On the outside of each foot, a toy robot shows a blue joint cover at the ankle. It should look like a big pivot bolt that a coin could turn, though nothing turns and nothing behind it needs access.

The foot offers a round recess, 39.2 mm across and 0.6 mm deep, with a flat floor. The cover is fixed there for good. It carries no working load, but meets table legs, fingernails and knocks in the parcel, so it should have no edge that catches. Keep it within 6 mm of the recess floor. Left and right feet use the same piece: 200,000 a year.

It is pure trim, so the aim is a light piece that needs no paint and stays put. Blue ABS, moulded with a flat parting, gives the colour right through, so a scratch bares no other colour.

The disc is 39 mm across, 0.1 mm clear all round in its recess, and 4.6 mm high. It stands 4 mm out of the foot. Above a 0.5 mm straight edge it slopes in to a 30 mm flat, so that furniture and fingernails slide off. The slope starts inside the 0.6 mm deep recess, which leaves 0.1 mm for the cement under the disc. A straight edge of 1.4 mm would stand 0.8 mm upright all round, where a fingernail can catch. The wall behind the slope is 1.4 mm thick at its thinnest. The underside is hollow and leaves a ring 1.6 mm wide for the cement.

The bolt look comes from a slot, 17 x 3.4 mm and 1 mm deep, inside a ring groove 1.2 mm deep. The face is 2.5 mm thick, so 1.3 mm remains under the groove. The disc is round and its slot symmetric, so one piece fits both feet.

The model, in FreeCAD:

```python
"""Ankle disc outer."""

import FreeCAD as App
import Part
from FreeCAD import Vector

ANKLE_DISC = 39
d = ANKLE_DISC
high = 4.6
rim = 0.5  # straight edge; with the cement under it, it stays within the 0.6 deep recess
flat = 30
slot = 17
ring = 10.5

under = high - 2.5
groove = [(ring + 2, high), (ring + 1.2, high - 1.2), (ring + 0.2, high - 1.2), (ring - 0.4, high)]
profile = [(d / 2 - 1.6, 0), (d / 2, 0), (d / 2, rim), (flat / 2, high), *groove, (0, high), (0, under), (flat / 2 - 0.6, under)]
points = [Vector(x, 0, z) for x, z in profile]
cap = Part.Face(Part.makePolygon(points + [points[0]])).revolve(Vector(0, 0, 0), Vector(0, 0, 1), 360)

r = slot / 10
y = slot / 2 - r
outline = Part.Wire([
    Part.LineSegment(Vector(r, -y, high), Vector(r, y, high)).toShape(),
    Part.Arc(Vector(r, y, high), Vector(0, y + r, high), Vector(-r, y, high)).toShape(),
    Part.LineSegment(Vector(-r, y, high), Vector(-r, -y, high)).toShape(),
    Part.Arc(Vector(-r, -y, high), Vector(0, -y - r, high), Vector(r, -y, high)).toShape(),
])
cap = cap.cut(Part.Face(outline).extrude(Vector(0, 0, -1)))

result = cap
Part.show(result)
```
